- Holds the steering bearings of one wheel under the floor of an outdoor carrier.
- Datum: the floor's underside on the steering axis, z up.
- The floor, with its stiffening plate, ends at z = 9.2 and has a 55.3 mm hole. A gearbox stands on it, with a 50 mm pilot, 3 mm long, and four M6 threads on a 70 mm circle.
- Two sealed taper roller bearings, 25 × 47 × 15, 33 kN static: one from z = −71 to −56, one from −19 to −4. Their outer rings are pushed towards each other.
- The fork's crown turns below, 56 mm across, its top at z = −75. A recess in its rim, 6 deep and reaching in to 41 mm diameter, spans 166°. With the wheel straight ahead its middle points inboard, which is +y, midway between two of the gearbox's threads.
- The fork must stop at ±63°; the steering gives 56 Nm at peak.
- Load: 590 N sideways at the ground, 605 mm below.
- Mud and spray. 240 a year.

The side force acts 541 mm below the lower bearing's middle, and the bearings' middles are 52 mm apart. The upper one sees 590 × 541 / 52 = 6.1 kN and the lower 6.7, far below 33.

I turn the piece from 6061-T6 hollow bar. The body is 56 mm across with 46.96 mm bearing seats, cut tight because aluminium grows when warm. Between them a 42 mm bore leaves the shoulders that the outer rings bear on. Just under the flange the bending stress is about 40 MPa.

The flange is 84 × 8 mm. Its 55 mm spigot ends at z = 9.0, 0.2 mm short, so the gearbox sits on the plate and not on the spigot. A 50.04 mm recess in its top centres the gearbox.

The stop is part of the tube. The lower rim is milled away except for one tooth of 166 − 126 = 40°, 7 mm long, which runs in the crown's recess. At 56 Nm its end face bears about 120 MPa.

The model, in FreeCAD:

```python
"""Head tube. z = 0 is the floor's underside."""

import math

import FreeCAD as App
import Part
from FreeCAD import Vector

TIGHT = 0.01
CLEAR = {3: 3.4, 4: 4.5, 5: 5.5, 6: 6.6, 8: 9, 10: 11}  # clearance holes, ISO 273
SILL_Z = 605
FLOOR_T = 1.2
PAD_T = 8
FLOOR_Z = SILL_Z + FLOOR_T
PAD_Z = FLOOR_Z + PAD_T
CROWN_Z = 487
STEM_BOSS_H = 43
STEM_COLLAR = 4
STEM_Z = CROWN_Z + STEM_BOSS_H
HEAD_D, HEAD_FLANGE, HEAD_FLANGE_T, HEAD_SPIGOT, HEAD_Z = 56, 84, 8, 55, 532
HEAD_BEARINGS = (STEM_Z + STEM_COLLAR, 586)
STOP_TOOTH = 40
STOP_BORE = 49
STOP_H = 7
GEARBOX_PILOT = 50
GEARBOX_PCD = 70
BEARINGS = {"6000": (10, 26, 8), "6002": (15, 32, 9), "6005": (25, 47, 12), "6804": (20, 32, 7), "32005": (25, 47, 15)}


def half_section(*corners):
    """Half section of a turned piece about z. A corner is (diameter, z), or (diameter, z, chamfer)."""
    points = [Vector(d / 2, 0, z) for d, z, *_ in corners]
    outline = []
    for k, (point, corner) in enumerate(zip(points, corners)):
        if len(corner) == 2:
            outline.append(point)
        else:
            outline += [point + (other - point).normalize() * corner[2] for other in (points[k - 1], points[(k + 1) % len(points)])]
    return Part.Face(Part.makePolygon(outline + [outline[0]]))


def housing(bearing, tight=2 * TIGHT):
    """Bore and depth of the seat that a bearing is pressed into; aluminium, which grows when warm, is cut tighter."""
    return BEARINGS[bearing][1] - tight, BEARINGS[bearing][2]


def sector(radius, angle, z, height):
    """A slice of a disc about the z axis, its middle on +y."""
    disc = Part.makeCylinder(radius, height, Vector(0, 0, z), Vector(0, 0, 1), angle)
    disc.rotate(Vector(0, 0, 0), Vector(0, 0, 1), 90 - angle / 2)
    return disc


outer, width = housing("32005", 4 * TIGHT)
low, top = HEAD_Z - SILL_Z, PAD_Z - SILL_Z - 0.2
lower, upper = HEAD_BEARINGS[0] + width - SILL_Z, HEAD_BEARINGS[1] - SILL_Z
profile = half_section((outer, low, 0.5), (HEAD_D, low), (HEAD_D, -HEAD_FLANGE_T), (HEAD_FLANGE, -HEAD_FLANGE_T, 1), (HEAD_FLANGE, 0, 0.5), (HEAD_SPIGOT, 0),
                       (HEAD_SPIGOT, top, 0.8), (GEARBOX_PILOT + 0.04, top, 0.5), (GEARBOX_PILOT + 0.04, top - 4), (outer, top - 4, 0.5), (outer, upper), (42, upper),
                       (42, lower), (outer, lower))
head = profile.revolve(Vector(0, 0, 0), Vector(0, 0, 1), 360)

# stop tooth
tooth = sector(HEAD_D / 2, STOP_TOOTH, low - STOP_H, STOP_H)
tooth = tooth.cut(Part.makeCylinder(STOP_BORE / 2, STOP_H + 2, Vector(0, 0, low - STOP_H - 1)))
head = head.fuse(tooth).removeSplitter()

holes = []
for k in range(4):
    a = math.radians(45 + 90 * k)
    foot = Vector(GEARBOX_PCD / 2 * math.cos(a), GEARBOX_PCD / 2 * math.sin(a), -HEAD_FLANGE_T - 1)
    holes.append(Part.makeCylinder(CLEAR[6] / 2, HEAD_FLANGE_T + 2, foot))
head = head.cut(holes)

result = head
Part.show(result)
```
